This link joins a robot's shoulder to its elbow, 560 mm above it. Both reducers' output faces lie in one plane, the datum; inboard is toward the robot. The shoulder's output is 128 mm across, with nine M10 on a 90 mm circle; the elbow's is 80 mm, with nine M8 on 62 mm. The screws stand in threes, 25° apart at the shoulder and 30° at the elbow, about 0°, 120° and 240° from forward. Both outputs centre in seats 4 mm deep, with an 8 mm pin on the screws' circle at 180°. The shoulder's fixed drum, radius 99, begins 10 mm inboard. So does the elbow's housing round its reducer, but it is cut back to 57 mm inboard where the link's buffers and their boss pass. Four 40 × 40 mm buffers with M8 studs stand 32 mm inboard, square to radii at 101° and 61° from forward at the shoulder (137 and 122 mm out) and −132° and −80° at the elbow (90 mm out). Each pair stands back to back; the 101° one has its face on its radius, the others stand midway across theirs. A runaway puts an estimated 30 kN on one. The shoulder holds 415 N m, 1,380 at peak, and the offset load twists the link with about 50 N m. The link also takes an M8 grease plug on each axis, an M6 earth screw, two M4 screws for cable clips, and zero marks: a 5 mm notch at the shoulder and a 6 mm pin hole at the elbow. We need 60 a year; every kilogram loads the shoulder.

Bending and twist together call for a closed box, and low mass for aluminium. At 60 a year I sand cast it in A356 with a core, have the foundry heat-treat it to T6, which the buffers' bosses need, then mill the seats.

The body is 55 mm thick, from 52 mm outboard to 3 mm inboard of the datum, which leaves 7 mm to the drum. Inside is a room 29 mm deep. The walls are 7 mm behind the outer pockets, which are 12 mm deep and leave ribs between them. Two core openings of about 36 mm are in the inner face. Both ends stay solid round the reducer screws, whose heads sink 22 and 20 mm into the outer face.

Two cast bosses reach inboard to carry the buffers, one pair each, so each pair shares its metal. Their roots are filleted 6 and 4 mm. The shoulder's boss is the weak spot: a full runaway may bring it to yield, and it is inspected afterwards.

The part in CadQuery (millimetres):

```python
"""Lower arm. The origin is on the shoulder's axis: x runs forward, y inboard and z up to the elbow. The brief's datum is the plane y = -58."""

import math
import cadquery as cq

ARM_LENGTH = 560
STOCK, DRAFT, CORE_PRINT = 3, 1.5, 25  # castings
LEAD_IN = 0.5
PITCH = {4: 0.7, 6: 1, 8: 1.25}  # coarse
TAP_DRILL = {4: 3.3, 6: 5, 8: 6.8}
CLEARANCE = {8: 9, 10: 11}
COUNTERBORE = {8: 14, 10: 17}
DOWEL = {8: 20}  # ISO 2338: lengths
DRILL_POINT, JIG_POINT = 140, 118
SPOT_FACE = (16, 2)
CENTRE = ((0, 0),)


def near(y, z=0):
    """A face that looks toward -y: its x runs forward, its y up."""
    return cq.Location(cq.Plane((0, y, z), (1, 0, 0), (0, -1, 0)))


def far(y, z=0, x=0):
    """A face that looks toward +y: its x runs forward, its y down."""
    return cq.Location(cq.Plane((x, y, z), (1, 0, 0), (0, 1, 0)))


class Holes:
    """Like holes in one face, whose z points out of the metal. Tapped ones are drawn at the thread's diameter."""

    def __init__(self, face, at, d, depth, kind="drill", through=False, sink=(0, 0), deeper=0, point=DRILL_POINT):
        self.face = face
        self.at = at
        self.d = d
        self.depth = depth
        self.kind = kind  # or "tap", "ream"
        self.through = through
        self.sink = sink  # counterbore: diameter, depth
        self.deeper = deeper  # the tap drill breaks through at this depth
        self.point = point

    @property
    def drill(self):
        return TAP_DRILL[self.d] if self.kind == "tap" else self.d - 0.2 * (self.kind == "ream")

    @property
    def drilled(self):
        """How deep the drill's full diameter goes."""
        if self.through:
            return self.depth + 0.5
        return self.deeper or self.depth + (2.5 * PITCH[self.d] if self.kind == "tap" else self.kind == "ream")


def polar(circle, angles):
    return tuple((circle / 2 * math.cos(math.radians(a)), circle / 2 * math.sin(math.radians(a))) for a in angles)


def tapped(face, at, size, depth, **more):
    return Holes(face, at, size, depth, "tap", **more)


def clear(face, at, size, depth, sunk):
    return Holes(face, at, CLEARANCE[size], depth, through=True, sink=(COUNTERBORE[size], sunk))


def dowelled(face, at, d):
    """Reamed for half a dowel."""
    return Holes(face, at, d, DOWEL[d] / 2 + 1, "ream")


def spun(points):
    """A profile of (radius, z) turned round the z axis."""
    return cq.Workplane("XZ").polyline(points).close().revolve(360, (0, 0, 0), (0, 1, 0)).val()


def drill(body, *patterns):
    """Cuts hole patterns into the body."""
    for holes in patterns:
        r, tip = holes.d / 2, holes.drill / 2
        mouth = [(holes.sink[0] / 2, 0), (holes.sink[0] / 2, -holes.sink[1]), (r, -holes.sink[1])] if holes.sink[0] else [(r, 0)]
        if holes.through:
            end = [(r, -holes.drilled), (0, -holes.drilled)]
        else:
            step = [(r, -holes.depth), (tip, -holes.depth)] if tip < r else []
            end = [*step, (tip, -holes.drilled), (0, -holes.drilled - tip / math.tan(math.radians(holes.point / 2)))]
        cutter = spun([(0, 0), *mouth, *end])
        body = body.cut(cq.Compound.makeCompound([cutter.moved(holes.face * cq.Location((x, y, 0))) for x, y in holes.at]))
    return body


def across(y):
    """The plane at y in which side outlines are drawn: x to the right, z up, its normal toward -y."""
    return cq.Workplane("XZ", origin=(0, y, 0))


def fall(height, draft=DRAFT):
    """How far a wall of this height falls back by the draft."""
    return abs(height) * math.tan(math.radians(draft))


def drafted(outline, height, draft=DRAFT):
    """A side outline carried this far along y, shrinking by the draft."""
    end = outline.offset2D(-fall(height, draft), "intersection")[0].translate(cq.Vector(0, height, 0))
    return cq.Workplane(obj=cq.Solid.makeLoft([outline, end]))


def corner_arcs(points, radius):
    """Start, middle and end of the arcs that round the corners between the first point and the last."""
    arcs = []
    for before, here, after in zip(points, points[1:], points[2:]):
        corner = cq.Vector(*here)
        a, b = [(cq.Vector(*p) - corner).normalized() for p in (before, after)]
        half = a.getAngle(b) / 2
        reach = radius / math.tan(half)
        middle = corner + (a + b).normalized() * (radius / math.sin(half) - radius)
        arcs.append([(v.x, v.y) for v in (corner + a * reach, middle, corner + b * reach)])
    return arcs


def follow(sketch, arcs):
    """Draws on through these arcs, with straight lines between them."""
    for start, middle, end in arcs:
        sketch = sketch.lineTo(*start).threePointArc(middle, end)
    return sketch


def rounded_polygon(y, points, radius):
    arcs = corner_arcs([points[-1], *points, points[0]], radius)
    return follow(across(y).moveTo(*arcs[-1][2]), arcs).close()


class Cycloid:
    def __init__(self, output, output_bolts):
        self.output = output
        self.output_bolts = output_bolts

    @property
    def dowel(self):
        """Between two groups of the output's screws."""
        return ((-math.hypot(*self.output_bolts[0]), 0),)


def groups(circle, spread):
    return polar(circle, [a + s for a in (0, 120, 240) for s in spread])


SHOULDER_RV = Cycloid(128, groups(90, (-25, 0, 25)))
ELBOW_RV = Cycloid(80, groups(62, (-30, 0, 30)))
RV_SEAT = 4
BUFFER_LENGTH = 40
BUFFER_STUD = (8, 12)
BUFFER_Y = -26
STOP_BOSS_TOP, STOP_BOSS_ROOTS = -4, (6, 4)  # the lower arm carries them on two cast bosses
ZERO_PIN = 6
NOTCH = 5


def struck(angle, aside, *radii):
    """Points of a line that runs beside the radius at this angle, so far to its anticlockwise side."""
    c, s = math.cos(math.radians(angle)), math.sin(math.radians(angle))
    return [(r * c - aside * s, r * s + aside * c) for r in radii]


class Buffer:
    """A round buffer in the lower arm's side outline, seen from its joint's axis."""

    def __init__(self, angle, radius, ahead, side):
        self.angle = angle  # of the radius to which it stands square
        self.radius = radius
        self.ahead = ahead  # its face, beyond that radius
        self.side = side  # 1 if it strikes anticlockwise

    def foot(self, *radii, proud=0):
        return struck(self.angle, self.side * (self.ahead - BUFFER_LENGTH + proud), *radii)

    def seat(self, z):
        """Its place on the drafted flank of its boss, for the joint at z."""
        (x, h), = self.foot(self.radius)
        turn = cq.Location((0, 0, 0), (0, 1, 0), 90 - 90 * self.side - self.angle)
        return cq.Location((x, BUFFER_Y, z + h)) * turn * cq.Location((0, 0, 0), (1, 0, 0), -DRAFT)


SHOULDER_BUFFERS = (Buffer(101, 137, 0, 1), Buffer(61, 122, BUFFER_LENGTH / 2, -1))  # for the two ends of the range
CARRIER_Y = -58  # the output faces of the shoulder and elbow reducers
ARM_OUTER, ARM_PARTING, ARM_INNER, ARM_EDGE = -110, -84, -55, 10
ARM_FOOT_R, ARM_HEAD_R = 88, 50
ARM_FRONT_EDGE = ((40, 135), (33, 280), (34, 470))
ARM_BACK_EDGE = ((-76, 420), (-93, 250), (-99, 130))
GROOVE_DEEP = 12
LOWER_GROOVES = [((-67 + 22 * k, 163), (-62 + 21 * k, 266)) for k in range(4)]
FOOT_GROOVES = [((-67 + 22 * k, 127), (-67 + 22 * k, 139)) for k in range(4)]
UPPER_GROOVES = [((-59 + 20.5 * k, 302), (-46 + 17.5 * k, 432)) for k in range(4)]
LOWER_GROOVE_WIDTH, UPPER_GROOVE_WIDTH = 15, 12
ARM_ROOM, ARM_WALL = ((-87, 165), (25, 165), (23, 432), (-63, 432), (-79, 284)), 7  # the link is a closed box round this room
ARM_PRINTS, ARM_PRINT_D, ARM_POST, ARM_POST_D = ((-29, 212), (-24, 372)), 36, (-28, 284), 20  # the core's prints; a post for the earth screw
ELBOW_BUFFERS = (Buffer(-132, 90, BUFFER_LENGTH / 2, -1), Buffer(-80, 90, BUFFER_LENGTH / 2, 1))  # for the two ends of the range
ELBOW_ZERO = polar(156, (-106,))  # from the elbow's axis
SHOULDER_BOSS_R, ELBOW_BOSS_R = ((113, 162), (100, 147)), (68, 113)  # how far the bosses' flanks reach
SHOULDER_BOSS_NOSE, SHOULDER_BOSS_HEEL = (50, 166), (14, 101)
ARM_CLIP_AT, LOOP_CLIP_AT = (-66, 309), (-70, 286)  # the screws of the cable harness's clip on the front edge (y, z) and of the elbow leads' clip on the outer face (x, z)
ARM_SEAT_Y = CARRIER_Y + RV_SEAT
ARM_BOSSES = ((0, SHOULDER_RV.output + 16), (ARM_LENGTH, ELBOW_RV.output + 12))
ARM_DOWEL_HOLES = [dowelled(far(CARRIER_Y, z), unit.dowel, 8) for z, unit in ((0, SHOULDER_RV), (ARM_LENGTH, ELBOW_RV))]
ARM_BUFFER_TAPS = [tapped(buffer.seat(z), CENTRE, BUFFER_STUD[0], BUFFER_STUD[1] + 1, point=JIG_POINT) for z, buffers in ((0, SHOULDER_BUFFERS), (ARM_LENGTH, ELBOW_BUFFERS)) for buffer in buffers]
FRONT_SLOPE = (ARM_FRONT_EDGE[2][0] - ARM_FRONT_EDGE[1][0]) / (ARM_FRONT_EDGE[2][1] - ARM_FRONT_EDGE[1][1])
ARM_FRONT = cq.Location(
    cq.Plane(
        (ARM_FRONT_EDGE[1][0] + FRONT_SLOPE * (ARM_CLIP_AT[1] - ARM_FRONT_EDGE[1][1]) - fall(ARM_CLIP_AT[0] - ARM_PARTING), *ARM_CLIP_AT),
        (-FRONT_SLOPE, 0, -1),
        (1, fall(1), -FRONT_SLOPE),
    )
)
ARM_CLIP_TAP = tapped(ARM_FRONT, CENTRE, 4, ARM_WALL + 4, through=True)
ARM_LOOP_TAP = tapped(near(ARM_OUTER), (LOOP_CLIP_AT,), 4, 8)
ARM_ZERO_HOLE = Holes(far(STOP_BOSS_TOP, ARM_LENGTH), tuple((x, -z) for x, z in ELBOW_ZERO), ZERO_PIN, 12, "ream")
ARM_EARTH_TAP = tapped(far(ARM_INNER, ARM_POST[1], ARM_POST[0]), CENTRE, 6, 14, sink=(16, 1.5))
ARM_SHOULDER_HOLES = clear(near(ARM_OUTER), SHOULDER_RV.output_bolts, 10, CARRIER_Y - ARM_OUTER, sunk=22)
ARM_ELBOW_HOLES = clear(near(ARM_OUTER, ARM_LENGTH), ELBOW_RV.output_bolts, 8, CARRIER_Y - ARM_OUTER, sunk=20)
ARM_GREASE_TAPS = tapped(near(ARM_OUTER), ((0, 0), (0, ARM_LENGTH)), 8, 14, sink=SPOT_FACE, deeper=CARRIER_Y - ARM_OUTER + 1)


def tangent_point(centre, radius, point, side):
    """Where a line from point touches the circle; side is 1 or -1."""
    turn = math.atan2(point[1] - centre[1], point[0] - centre[0]) + side * math.acos(radius / math.dist(centre, point))
    return (centre[0] + radius * math.cos(turn), centre[1] + radius * math.sin(turn))


def arm_outline():
    foot, head = (0, 0), (0, ARM_LENGTH)
    front = [tangent_point(foot, ARM_FOOT_R, ARM_FRONT_EDGE[0], -1), *ARM_FRONT_EDGE, tangent_point(head, ARM_HEAD_R, ARM_FRONT_EDGE[-1], 1)]
    back = [tangent_point(head, ARM_HEAD_R, ARM_BACK_EDGE[0], -1), *ARM_BACK_EDGE, tangent_point(foot, ARM_FOOT_R, ARM_BACK_EDGE[-1], 1)]
    side = follow(across(ARM_PARTING).moveTo(*front[0]), corner_arcs(front, 220))
    side = side.lineTo(*front[-1]).threePointArc((0, ARM_LENGTH + ARM_HEAD_R), back[0])
    side = follow(side, corner_arcs(back, 700))
    return side.lineTo(*back[-1]).threePointArc((0, -ARM_FOOT_R), front[0]).close().val()


def stop_boss(corners):
    """Drawn from the parting, because the shoulder's stands a little over the arm's front edge."""
    outline = rounded_polygon(ARM_PARTING, corners, 5.5).val()
    return drafted(outline, STOP_BOSS_TOP - ARM_PARTING).faces(">Y").edges().fillet(3)


def rooted(body, boss, root):
    """Joins a boss to the body and rounds the edges where they meet."""
    old = cq.Compound.makeCompound(body.edges().vals() + boss.edges().vals())
    return (
        body.union(boss)
        .edges()
        .filter(lambda e: cq.Vertex.makeVertex(*e.positionAt(0.5).toTuple()).distance(old) > 1e-3)
        .fillet(root)
    )


def lower_arm_form():
    proud = fall(BUFFER_Y - ARM_PARTING)
    back, front = [buffer.foot(*radii, proud=proud) for buffer, radii in zip(SHOULDER_BUFFERS, SHOULDER_BOSS_R)]
    rear, fore = [[(x, z + ARM_LENGTH) for x, z in buffer.foot(ELBOW_BOSS_R[0] - proud, ELBOW_BOSS_R[1] + proud, proud=proud)] for buffer in ELBOW_BUFFERS]
    outline = arm_outline()
    form = drafted(outline, ARM_OUTER - ARM_PARTING).union(drafted(outline, ARM_INNER - ARM_PARTING))
    form = form.faces("<Y").edges().fillet(ARM_EDGE)
    form = form.faces(">Y").edges().fillet(3)
    for corners, root in zip(((*front, SHOULDER_BOSS_NOSE, *back[::-1], SHOULDER_BOSS_HEEL), (*rear, *fore[::-1])), STOP_BOSS_ROOTS):
        form = rooted(form, stop_boss(corners), root)
    for z, d in ARM_BOSSES:
        form = form.union(cq.Solid.makeCone(d / 2, d / 2 - 0.5, ARM_SEAT_Y + STOCK - ARM_INNER, cq.Vector(0, ARM_INNER, z), cq.Vector(0, 1, 0)))
    for grooves, width in ((FOOT_GROOVES + LOWER_GROOVES, LOWER_GROOVE_WIDTH), (UPPER_GROOVES, UPPER_GROOVE_WIDTH)):
        for a, b in grooves:
            plane = cq.Plane(((a[0] + b[0]) / 2, ARM_OUTER, (a[1] + b[1]) / 2), (b[0] - a[0], 0, b[1] - a[1]), (0, -1, 0))
            slot = cq.Workplane(plane).slot2D(math.dist(a, b) + width, width).val()
            form = form.cut(drafted(slot, GROOVE_DEEP, 2))
    floor = ARM_OUTER + GROOVE_DEEP
    return form.edges().filter(lambda e: all(abs(e.positionAt(t).y - floor) < 1e-4 for t in (0, 0.3, 1))).fillet(4)


def lower_arm_core():
    """The room inside the link, with its prints through the inner face."""
    outer, inner = ARM_OUTER + GROOVE_DEEP + ARM_WALL, ARM_INNER - ARM_WALL
    core = (
        rounded_polygon(outer, ARM_ROOM, 14)
        .moveTo(*ARM_POST)
        .circle(ARM_POST_D / 2)
        .extrude(outer - inner)
        .faces("|Y")
        .edges()
        .fillet(5)
    )
    for x, z in ARM_PRINTS:
        core = core.union(cq.Solid.makeCone(ARM_PRINT_D / 2 + 0.5, ARM_PRINT_D / 2 - 1, ARM_WALL + CORE_PRINT, cq.Vector(x, inner, z), cq.Vector(0, 1, 0)))
    return core


part = lower_arm_form().cut(lower_arm_core())
for z, d in ARM_BOSSES:
    part = part.cut(across(ARM_SEAT_Y).center(0, z).circle(d / 2 + 1).extrude(-2 * STOCK))
for z, unit in ((0, SHOULDER_RV), (ARM_LENGTH, ELBOW_RV)):
    r = unit.output / 2
    seat = spun([(0, 0), (r + LEAD_IN, 0), (r, -LEAD_IN), (r, -RV_SEAT), (0, -RV_SEAT)])
    part = part.cut(cq.Workplane(obj=seat.moved(far(ARM_SEAT_Y, z))))
notch_ends = (ARM_FOOT_R - 8, ARM_FOOT_R + NOTCH + 2)
part = part.cut(across(ARM_INNER).center(sum(notch_ends) / 2, 0).slot2D(notch_ends[1] - notch_ends[0], NOTCH).extrude(8))
part = drill(part, ARM_SHOULDER_HOLES, ARM_ELBOW_HOLES, *ARM_DOWEL_HOLES, *ARM_BUFFER_TAPS, ARM_ZERO_HOLE, ARM_EARTH_TAP, ARM_CLIP_TAP, ARM_LOOP_TAP, ARM_GREASE_TAPS)

result = part
```
